Single-arm lever that a car builder fits on a steering servo. Heights are from the end of the servo's shaft.

- Shaft: standard 25-tooth spline, Ø5.9 mm over the tips and Ø5.22 mm at the roots, usable for 4.0 mm below the end, with an M3 thread in its middle.
- Fixed by an M3 x 6 pan-head screw, head Ø5.6 mm.
- The servo's top, Ø11 mm, lies at -4.8 and must not be touched.
- Takes a ball stud with a 3 mm screw at one of two radii, between 15 and 23 mm.
- Load: 0.88 N m when the servo stalls, either way.
- No play on the spline; may be refitted a few times. Outdoors, in mud and water.
- 100,000 a year.

A splined socket is easy to mould on a splined core and slow to cut, so the horn is moulded in glass-filled nylon.

The socket is 3.6 mm deep and 0.01 mm tight all round, with a conical mouth to start it. At stall its flanks bear about 12 MPa. The hub ends 3.6 mm below the shaft's end, 1.2 clear of the servo. Between socket and screw head, 2.4 mm of nylon is clamped, which leaves the M3 x 6 screw 3.6 mm of thread in the shaft.

The arm is 11 mm wide and 2.6 thick. With 41 N on the outer hole, 16.5 mm from the hub's edge, it bends to about 13 MPa, so it hardly gives.

The holes lie at 16.5 and 21.5 mm. A boss on the back, 3 mm high, makes them 5.6 mm long, for a good hold on the stud's thread. They are hexagonal, so the thread cuts at the flats and the corners take the displaced nylon.

CAD program (CadQuery, mm):

```python
"""Arm horn, drawn upside down: z runs from the arm's back toward the servo, and the shaft's end lies at z = 3.4."""

import math
import cadquery as cq

draft, core_draft = 1, 0.5
edge_r = 0.25
mark_depth = 0.08
end_play = 0.05
spline_teeth = 25
spline_d = 5.9
spline_root_d = 5.22
spline_land = 0.1
arm_w, arm_t, horn_hole_d, horn_screw_hole, horn_socket, horn_boss_d, horn_boss_h, horn_play, horn_mouth = 11, 2.6, 2.5, 3.2, 3.6, 5, 3, -0.01, 0.45
arm_horn = dict(reach=26, holes=(16.5, 21.5), hub_d=10, hub_h=4.4, badge=(8.6, 0))
horn_collar, horn_core_d, horn_core_r, horn_head_d, horn_head_depth = 0.8, 1, 4, 6, 1
ejector_d, ejector_y, sleeve_d, badge_d, badge_depth = 3, 3, 7.8, 3.8, 0.25  # ejectors' marks, and the recess of the tooth number


def level(z):
    return cq.Workplane("XY", origin=(0, 0, z))


def spline_points(play=0):
    """The corners of the V teeth, which have right-angled grooves between them and a small land at the tip."""
    pitch, half = 2 * math.pi / spline_teeth, spline_land / spline_d
    corners = ((spline_d, -half), (spline_d, half), (spline_root_d, pitch / 2))
    return [((d / 2 + play) * math.cos(k * pitch + turn), (d / 2 + play) * math.sin(k * pitch + turn)) for k in range(spline_teeth) for d, turn in corners]


def horn_body(size):
    """A horn with its hub up; the arm lies along +x and has a boss on its back for a ball stud."""
    reach, holes, top = size["reach"], size["holes"], arm_t + size["hub_h"]
    middle = sum(holes) / 2
    arm = (
        level(0)
        .center((reach - arm_w / 2) / 2, 0)
        .slot2D(reach + arm_w / 2, arm_w)
        .extrude(arm_t)
        .faces(">Z")
        .edges()
        .fillet(edge_r)
    )
    hub = (
        level(arm_t)
        .circle(size["hub_d"] / 2)
        .extrude(size["hub_h"], taper=draft)
        .faces(">Z")
        .edges()
        .fillet(edge_r)
    )
    boss = (
        level(0)
        .center(middle, 0)
        .slot2D(holes[1] - holes[0] + horn_boss_d, horn_boss_d)
        .extrude(-horn_boss_h, taper=draft)
    )
    ejectors = level(arm_t).pushPoints([(middle, ejector_y), (middle, -ejector_y)]).circle(ejector_d / 2).extrude(-mark_depth)
    sleeve = level(top).circle(sleeve_d / 2).extrude(-mark_depth)
    badge = level(arm_t).center(*size["badge"]).circle(badge_d / 2).extrude(-badge_depth)
    stud_holes = (
        level(-horn_boss_h)
        .pushPoints([(r, 0) for r in holes])
        .polygon(6, horn_hole_d + 0.2)
        .extrude(horn_boss_h + arm_t, taper=-core_draft - 0.1)
    )
    body = arm.union(hub).cut(ejectors).cut(sleeve).cut(badge).union(boss).cut(stud_holes)

    # Socket for the standard 25-tooth spline with its lead-in, and the seat of the screw's head
    socket = level(top - horn_socket).polyline(spline_points(horn_play)).close().extrude(horn_socket)
    mouth_r = spline_root_d / 2 - end_play
    mouth = cq.Solid.makeCone(mouth_r, mouth_r + horn_mouth, horn_mouth, cq.Vector(0, 0, top - mark_depth - horn_mouth))
    return (
        body.cut(socket)
        .cut(cq.Workplane(obj=mouth))
        .cut(level(0).circle(horn_screw_hole / 2).extrude(top))
        .cut(level(0).circle(horn_head_d / 2).extrude(horn_head_depth))
    )


collar = (
    level(arm_t)
    .circle(arm_w / 2 - edge_r - end_play)
    .circle(arm_horn["hub_d"] / 2 - 0.5)
    .extrude(horn_collar)
)
cores = (
    level(arm_t + arm_horn["hub_h"])
    .polarArray(horn_core_r, 90, 180, 3)
    .circle(horn_core_d / 2)
    .extrude(-2 * horn_core_d)
)

result = horn_body(arm_horn).union(collar).cut(cores)
```
